Up to fifteen hoses and cables climb behind a conveyor rail and leave through three 30 mm holes in a deck. Each needs a place where a cable tie can hold it, so that its weight, 50 N for the whole bundle, doesn't hang on the connectors. Take the centreline of the lower slot in the rail's rear face as datum: it accepts M5 slot nuts anywhere along its length. The deck is 58 mm above it, and a lip on the deck hangs down to 40 mm above it. At the middle of the piece's place, an M8 bolt head, 14 mm across, stands on the rail's rear face, centred 23 mm above the datum. The holes are centred 45 mm behind the rail, at 102 mm left, 34 mm right and 102 mm right of the middle. The lines should be tied about 40 mm below the datum. One per machine, 60 machines a year.

Lines tied straight below the holes rise without a kink, so the tying face has to stand well off the rail. I fold 2 mm galvanised sheet twice into a step that puts this face 40 mm behind the rail, just ahead of the hole centres. It needs no paint, and tumbling takes the burrs off edges that could cut a hose.

Sixteen upright slots, 5 × 13 mm at 17 mm pitch, leave fifteen bridges 12 mm wide. A tie goes straight round a bridge, so no separate mounts are needed. The slots are centred 42 mm below the datum, and the piece is 272 mm long to reach past the outer holes.

Two M5 screws, 136 mm apart, hold it in the rail's slot. The 50 N acts about 45 mm out, in the lines behind the tying face, which bends the 272 × 2 mm section to only 12 MPa. The top ends 12 mm above the datum, 4 mm below the bolt head and well clear of the deck's lip.

CAD program (FreeCAD, mm):

```python
"""Tie bar. Hangs on the rear conveyor rail."""

import FreeCAD as App
import Part
from FreeCAD import Vector

CELL = 40
HALF = CELL / 2
CLEAR = {3: 3.4, 4: 4.5, 5: 5.5, 6: 6.6, 8: 9}  # clearance holes
FRAME_TOP = 850
PLATE = 2
DECK_Z = FRAME_TOP + PLATE
BELT_Y = -30
BETWEEN = 560  # inside the rails
SIDE_Y = BETWEEN / 2 + HALF  # middle of a rail, from the belt's middle
ROLLER_Z = DECK_Z - CELL
MOTOR_Y = BELT_Y + SIDE_Y + HALF
TIE_BAR_Y, TIE_BAR_Z, TIE_PITCH, TIE_BRIDGES, TIE_BAR_SCREW_X = 330, 750, 17, 15, 68
TIE_SLOT = (8, 5)
X, Y = Vector(1, 0, 0), Vector(0, 1, 0)
BOTH = (-1, 1)


def fillet_bends(shape, corners, radius):
    """Rounds the edges along x that pass through the (y, z) corners."""
    spots = [Vector(0, y, z) for y, z in corners]
    edges = [e for e in shape.Edges if any(e.CenterOfMass.distanceToPoint(p) < 1e-4 for p in spots)]
    return shape.makeFillet(radius, edges)


def slot(x, y, z, apart, wide, deep):
    """An upright slot, cut along y."""
    r, low, high = wide / 2, z - apart / 2, z + apart / 2
    a, b = Vector(x + r, y, high), Vector(x - r, y, high)
    c, d = Vector(x - r, y, low), Vector(x + r, y, low)
    wire = Part.Wire([
        Part.Arc(a, Vector(x, y, high + r), b).toShape(),
        Part.LineSegment(b, c).toShape(),
        Part.Arc(c, Vector(x, y, low - r), d).toShape(),
        Part.LineSegment(d, a).toShape(),
    ])
    return Part.Face(wire).extrude(Y * deep)


TIE_SLOT_XS = [TIE_PITCH * (k - TIE_BRIDGES / 2) for k in range(TIE_BRIDGES + 1)]

back, drop = TIE_BAR_Y - MOTOR_Y - PLATE, TIE_BAR_Z - ROLLER_Z + HALF
long = (TIE_BRIDGES + 1) * TIE_PITCH

section = [
    (0, 12), (0, -16), (back, -16), (back, drop - 16),
    (back + PLATE, drop - 16), (back + PLATE, -16 + PLATE), (PLATE, -16 + PLATE), (PLATE, 12),
]
profile = Part.makePolygon([Vector(-long / 2, y, z) for y, z in section + section[:1]])
comb = Part.Face(profile).extrude(X * long)
comb = fillet_bends(comb, [(PLATE, -16 + PLATE), (back, -16)], PLATE)
comb = fillet_bends(comb, [(0, -16), (back + PLATE, -16 + PLATE)], 2 * PLATE)

cuts = [slot(x, back, drop, *TIE_SLOT, PLATE) for x in TIE_SLOT_XS]
cuts += [Part.makeCylinder(CLEAR[5] / 2, PLATE, Vector(i * TIE_BAR_SCREW_X, 0, 0), Y) for i in BOTH]
comb = comb.cut(cuts)

result = comb
Part.show(result)
```
